Needed: the moving plate between an air cylinder's three rods and the customer's tool, 5,000 a year. The datum is the centre of its back. It may fill 85 x 85 mm and be up to 20 mm thick.

- Piston rod, 15.97 mm, butts on the back at the centre. Its M10 x 25 screw has a head 16 x 6 mm; the rod's thread runs from 6 to 22 mm deep.
- Guide rods, 9.97 mm, at (28.25, 28.25) and (-28.25, -28.25), each with an M6 x 16 screw, head 10 x 6 mm. They must align themselves to their bushes before tightening.
- At the other two corners of that square, a key 11.6 mm across must pass through.
- The cylinder behind the plate is 75.5 mm square, with two T-slots for position switches in each side and two in the bottom, each pair 29 mm apart. The plate carries on this section.
- Tool: four M6 threads on a 50 mm circle, at 45° to the sides, and a 22 mm centring sleeve entering 3 mm. No screw head may stand out.
- Loads: 6.65 kN in and out at every hard stop, 98 N sideways, 3 N·m of twist. Keep it light.

Aluminium 6061-T6 keeps the moving mass down: the plate's 57 cm³ weigh about 0.15 kg, against 0.45 kg in steel. It is milled from flat bar in two set-ups and anodised.

At 12 mm thick it can sink all three heads 6.5 mm deep. The centre recess is 22 mm wide, so the tool's sleeve fits round the screw's head and needs no recess of its own. Under the head 5.5 mm remain. The knock shears this web at 6,650 / (π × 16 × 5.5) = 24 MPa, and an R3 blend at the recess's floor eases the bending stress there. Its fatigue life is to be tested.

The guide rods stand in pilots 10.1 mm wide and 1.5 mm deep: 0.13 mm of freedom lets each rod settle in its bush before its screw is tightened. Holes of 12.5 mm pass the key.

The outline is 75.5 mm square, with two T-slots in each side and two in the bottom, whose inside corners have R1.6 for the cutter.

The part in CadQuery (millimetres):

```python
"""Yoke plate. The back is z = 0 and the tool face z = YOKE_T."""

import math
import cadquery as cq

YOKE_T = 12
HOLE_SQUARE = 56.5  # ISO 21287, size TG
CORNER = HOLE_SQUARE / 2
CENTRE = [(0, 0)]
SCREW_CORNERS = [(CORNER, CORNER), (-CORNER, -CORNER)]
OTHER_CORNERS = [(-CORNER, CORNER), (CORNER, -CORNER)]
EDGE = 0.3  # chamfer at the mouth of a hole
BODY = 75.5
FLANK_R = 19  # the sides curve in from the level of the corner holes
CORNER_R = 1.5
YOKE_EDGE = 0.4
SLOT_PITCH = 29  # T-slots for type 8 position switches
SLOT_MOUTH = 5.4
SLOT_W = 6.6
SLOT_DEPTH = 5
SLOT_LIP = 1.5
SLOT_LIP_R = 0.25
YOKE_SLOT_R = 1.6  # the yoke is milled from flat bar, so its slots have round inside corners
M6 = (6, 1, 5)
PILOT_DEPTH = 1.5  # each guide rod stands so deep in the yoke, and the two locate and clock it
GUIDE_PILOT_D = 10.1  # lets each guide rod find its bush before it is tightened
YOKE_SEAT_DEPTH = 6.5  # of the three screw heads
YOKE_CENTRING_D = 22  # H9, for the tool's centring sleeve, which goes round the screw's head
YOKE_FLOOR_R = 3  # eases the bending stress at the edge of the web
YOKE_SCREW_HOLE_D = 10.5
GUIDE_SCREW_SEAT_D = 11
GUIDE_SCREW_HOLE_D = 6.6
ACCESS_D = 12.5  # passes the key
TOOL_CIRCLE = 50  # four M6 for the tool
TOOL_HOLES = [(TOOL_CIRCLE / 2 * math.cos(math.radians(a)), TOOL_CIRCLE / 2 * math.sin(math.radians(a))) for a in (45, 135, 225, 315)]


def outline(length):
    """Outside of the section: flat on top and below, with sides that curve in toward the corners."""
    half = BODY / 2
    top = half - FLANK_R + math.sqrt(FLANK_R**2 - (half - CORNER) ** 2)
    return (
        cq.Workplane("XY")
        .moveTo(half, -CORNER)
        .lineTo(half, CORNER)
        .radiusArc((top, half), -FLANK_R)
        .lineTo(-top, half)
        .radiusArc((-half, CORNER), -FLANK_R)
        .lineTo(-half, -CORNER)
        .radiusArc((-top, -half), -FLANK_R)
        .lineTo(top, -half)
        .radiusArc((half, -CORNER), -FLANK_R)
        .close()
        .extrude(length)
        .edges("|Z")
        .filter(lambda e: abs(abs(e.Center().x) - top) < 0.01)
        .fillet(CORNER_R)
    )


def switch_slot(length):
    """One undercut slot, in the face that looks along +x."""
    undercut = SLOT_DEPTH - SLOT_LIP
    mouth = cq.Workplane("XY").center(BODY / 2, 0).rect(SLOT_DEPTH, SLOT_MOUTH).extrude(length)
    return (
        cq.Workplane("XY")
        .center(BODY / 2 - SLOT_DEPTH + undercut / 2, 0)
        .rect(undercut, SLOT_W)
        .extrude(length)
        .edges("|Z")
        .fillet(YOKE_SLOT_R)
        .union(mouth)
    )


def at_slot_mouth(edge):
    x, y = abs(edge.Center().x), abs(edge.Center().y)
    return max(x, y) > BODY / 2 - 0.01 and min(x, y) < SLOT_PITCH / 2 + SLOT_W


def section(length):
    """The outline, with two switch slots in each side and two in the bottom."""
    profile = outline(length)
    slot = switch_slot(length)
    for angle in (0, 180, 270):
        for y in (-SLOT_PITCH / 2, SLOT_PITCH / 2):
            profile = profile.cut(slot.translate((0, y, 0)).rotate((0, 0, 0), (0, 0, 1), angle))
    return profile.edges("|Z").filter(at_slot_mouth).fillet(SLOT_LIP_R)


def recess(d, depth, edge, floor_r=0):
    """A shallow, flat-bottomed seat with a chamfered mouth, from z = 0 downward."""
    seat = (
        cq.Workplane("XZ")
        .polyline([(0, 0), (d / 2 + edge, 0), (d / 2, -edge), (d / 2, -depth), (0, -depth)])
        .close()
        .revolve(360, (0, 0), (0, 1))
    )
    if floor_r:
        seat = seat.faces("<Z").edges("%CIRCLE").fillet(floor_r)
    return seat


tool_face = cq.Workplane("XY", origin=(0, 0, YOKE_T))
back = cq.Workplane(cq.Plane(origin=(0, 0, 0), xDir=(1, 0, 0), normal=(0, 0, -1)))  # its y runs along -y

yoke = outline(YOKE_T).faces("|Z").edges().chamfer(YOKE_EDGE).intersect(section(YOKE_T))

# Centring recess, which also takes the centre screw's head; the piston rod bears on the flat back
yoke = (
    yoke.cut(recess(YOKE_CENTRING_D, YOKE_SEAT_DEPTH, EDGE, floor_r=YOKE_FLOOR_R).translate((0, 0, YOKE_T)))
    .copyWorkplane(tool_face)
    .pushPoints(CENTRE)
    .hole(YOKE_SCREW_HOLE_D)
)

# A pilot for each guide rod in the back, and a seat for its screw in the tool face
pilot = recess(GUIDE_PILOT_D, PILOT_DEPTH, EDGE).rotate((0, 0, 0), (1, 0, 0), 180)
for x, y in SCREW_CORNERS:
    yoke = yoke.cut(pilot.translate((x, y, 0)))
yoke = (
    yoke.copyWorkplane(tool_face)
    .pushPoints(SCREW_CORNERS)
    .cskHole(GUIDE_SCREW_SEAT_D, GUIDE_SCREW_SEAT_D + 2 * EDGE, 90, YOKE_SEAT_DEPTH)
    .pushPoints(SCREW_CORNERS)
    .hole(GUIDE_SCREW_HOLE_D)
)

# Access holes and tool threads
for places, d in ((OTHER_CORNERS, ACCESS_D), (TOOL_HOLES, M6[0])):
    yoke = (
        yoke.copyWorkplane(tool_face)
        .pushPoints(places)
        .cskHole(d, d + 2 * EDGE, 90, YOKE_T)
        .copyWorkplane(back)
        .pushPoints([(x, -y) for x, y in places])
        .cskHole(d, d + 2 * EDGE, 90, YOKE_T)
    )

result = yoke
```
